This part joins the rod of a spring balancer to its lower pivot, and carries a steady pull of 9 to 18.2 kN while it swings through about 150°.

Datum is the pivot's centre. There sits a sealed spherical roller bearing, 50 × 90 × 28, which you must hold by its outer ring. On the outer side a cover washer, 112 mm across, begins 23 mm from the bearing's middle plane. On the inner side the frame's face lies at 47 mm, and a 62 mm collar fills the space to the inner ring. The rod comes in square to the pivot. It is 50.8 mm thick, with an M24 thread 46 mm deep in its end. When the balancer is shortest, the underside of its can comes down to 244 mm from the pivot.

It gets wet and oily. The bearing must be replaceable. Yearly need: 300.

An eye on a stem is an easy shape to cast and wasteful to cut from bar. At 300 a year I sand-cast it in ductile iron, with the parting through the eye and no separate core.

The eye is 62 mm in radius and 44 mm wide, which leaves 1 mm to the cover washer. It is bored to 89.98 from the outer side up to a shoulder, with a groove for a circlip, so the bearing presses out again. Its two walls carry 18.2 kN at about 12 MPa.

The stem is 58 mm thick and ends 232 mm from the pivot, 12 mm short of the can at its lowest. The end is faced square for the rod and tapped M24, 46 mm deep, for a stud that joins the two. The stud sees about 52 MPa from the pull. Boring, grooving, facing and tapping are the only machining.

The part in CadQuery (millimetres):

```python
"""Balancer ear."""

import math
import cadquery as cq

DRAFT = 1.5
STOCK = 4  # machining stock on castings


def half_section(points, plane="XZ"):
    """A section of (radius, height) points, to be revolved about the plane's upright axis."""
    return cq.Workplane(plane).polyline(points).close()


def turned(points, plane="XZ"):
    return half_section(points, plane).revolve(360, (0, 0, 0), (0, 1, 0))


# sealed spherical roller bearing BS2-2210, 50 x 90 x 28
BEARING_OUTSIDE, BEARING_WIDTH = 90, 28
EYE_R, EYE_SEAT = 62, BEARING_WIDTH
EYE_HALF = 22
CIRCLIP_GROOVE = 93.5


def web(r0, r1, distance, half_width, edge):
    """A pad to both sides of the parting plane y = 0."""
    s = (r0 - r1) / distance
    c = math.sqrt(1 - s**2)
    return (
        cq.Workplane("XZ")
        .moveTo(r0 * c, r0 * s)
        .lineTo(r1 * c, distance + r1 * s)
        .threePointArc((0, distance + r1), (-r1 * c, distance + r1 * s))
        .lineTo(-r0 * c, r0 * s)
        .threePointArc((0, -r0), (r0 * c, r0 * s))
        .close()
        .extrude(half_width, taper=DRAFT)
        .faces("<Y")
        .edges()
        .fillet(edge)
        .mirror("XZ", union=True)
    )


def eye_seats():
    """An eye for the spherical roller bearing, between a shoulder and a circlip on its left."""
    r, lead = (BEARING_OUTSIDE - 0.02) / 2, 1
    bore = turned(
        [(0, -EYE_HALF), (r + lead, -EYE_HALF), (r, -EYE_HALF + lead), (r, EYE_SEAT / 2), (0, EYE_SEAT / 2)],
        "XY",
    )
    groove = cq.Workplane("XZ", origin=(0, -EYE_SEAT / 2, 0)).circle(CIRCLIP_GROOVE / 2).extrude(3.15)
    return bore.union(groove)


def eye_core():
    return turned(
        [(0, -EYE_HALF - 1), (41, -EYE_HALF - 1), (40, 0), (41, EYE_HALF + 1), (0, EYE_HALF + 1)],
        "XY",
    )


EAR_L = 232

skin = web(EYE_R, 20, 85, EYE_HALF, 5).union(
    turned([(0, 52), (18, 54), (29, 80), (29, EAR_L - 12), (24, EAR_L + 3), (0, EAR_L + 4)])
)
face = cq.Workplane("XY", origin=(0, 0, EAR_L)).circle(56 / 2).extrude(STOCK + 1)

# M24 thread, 46 deep
tapped = turned(
    [
        (0, EAR_L),
        (12, EAR_L),
        (12, EAR_L - 46),
        (10.5, EAR_L - 46),
        (10.5, EAR_L - 55),
        (0, EAR_L - 55 - 0.6 * 10.5),
    ]
)

result = skin.cut(eye_core()).cut(eye_seats()).cut(face).cut(tapped)
```
